This rod pushes up one end of a heat-sealing bar with up to 380 N and feeds it 26 A. Heights are from the underside of the chamber floor, with the rod down. The bar's contact strap, 1.2 mm thick with a 9 mm hole, rests on it at +53.1 mm; above that the bar has a hole 8.6 mm wide and 14 mm deep, and must lift off by hand. A piston 8 mm thick with a 10 mm bore, chamfered 0.5 mm at its upper end, has its top at -28.5 mm, and a 2 mm rubber hub and 2 mm washer must be held under it. A guide bore of 10 mm runs from -41.5 to -58 mm and must stay airtight over 10 mm of travel. A cable with an M6 ring tag joins below -69 mm. 4,000 a year.

Current and thrust share one piece, so it is free-cutting brass, nickel-plated to keep the contact shoulder clean. The middle stays as drawn at 12.7 mm; only the ends are turned.

At the top a shoulder carries the strap, and an 8 mm peg 13 mm long enters the bar with 0.3 mm of play all round. Its last 5 mm taper to 4 mm, so the bar finds its place by hand.

Below, the rod steps to 9.8 mm. The step bears on the piston: 380 N over about 32 mm² is 12 MPa. A clip groove 12 mm under the step holds piston, hub and washer together. An O-ring groove 7.5 mm in diameter, centred at -54.5 mm, stays inside the guide when the rod is 10 mm up.

The tail ends in an M6 stud 10 mm long. The cable's tag bears on the shoulder above it, so the current needn't pass through the thread. The thinnest section on its way up is the O-ring groove, with 44 mm² or 0.6 A/mm².

The model, in CadQuery:

```python
"""Lift rod."""

import cadquery as cq

HEIGHT = 340
BOTTOM = 15  # the feet's height
TOP = BOTTOM + HEIGHT
DECK_T = 3.04
DECK = TOP + DECK_T
TUB_H = 110
FLOOR = DECK - TUB_H
UNDER = FLOOR - DECK_T
LID_Z = DECK + 5.5
SINK = 1.7
BAR_H = 38.1
STROKE = 8
HOLDER_BACK = 3.5
PAD_H = 12
FOIL = 0.2
LINER = 0.5
STRAP_T = 1.21
BAR_Z = LID_Z - SINK - HOLDER_BACK - PAD_H - STROKE - 2 * FOIL - LINER - BAR_H
PISTON_Z = -36.5
PISTON_T = 8
HUB_SET = 2
ROD_D = 12.7
TAIL_D = 9.8
TAIL_END = -69.5
STUD_L = 10
PEG_D = 8
PEG_L = 13
PEG_TIP = 4
PEG_TAPER = 5
ROD_RING, ROD_GROOVE, RELIEF = -54.5, (7.5, 2), (4.6, 2)
CLIP_D, CLIP_T, WASHER_T = 8, 1, 2  # the DIN 6799 clip and the washer under the diaphragm
ROD_TOP = BAR_Z - STRAP_T - UNDER


def turned(*profile):
    """A turned piece, from the (radius, z) points of its half section."""
    return cq.Workplane("XZ").polyline(profile).close().revolve(360, (0, 0), (0, 1))


def make_ring(d, bore, height, z):
    return cq.Workplane("XY", origin=(0, 0, z)).circle(d / 2).circle(bore / 2).extrude(height)


BOSS_TOP = PISTON_Z - HUB_SET - WASHER_T - CLIP_T
ROD_SHOULDER = PISTON_Z + PISTON_T
ROD_TAIL = [(2.2, TAIL_END - STUD_L), (3, TAIL_END - STUD_L + 0.8), (3, TAIL_END), (TAIL_D / 2 - 0.5, TAIL_END), (TAIL_D / 2, TAIL_END + 1.5),
            (TAIL_D / 2, ROD_SHOULDER), (ROD_D / 2, ROD_SHOULDER)]
ROD_PEG = [(PEG_TIP / 2, ROD_TOP + PEG_L), (PEG_D / 2, ROD_TOP + PEG_L - PEG_TAPER), (PEG_D / 2, ROD_TOP), (ROD_D / 2, ROD_TOP)]
ROD_GROOVES = [(*RELIEF, TAIL_END - RELIEF[1]), (CLIP_D, CLIP_T + 0.05, BOSS_TOP), (*ROD_GROOVE, ROD_RING - ROD_GROOVE[1] / 2)]

lift = turned((0, ROD_TAIL[0][1]), *ROD_TAIL, *ROD_PEG[::-1], (0, ROD_PEG[0][1]))
for d, width, z in ROD_GROOVES:
    lift = lift.cut(make_ring(ROD_D, d, width, z))

result = lift
```
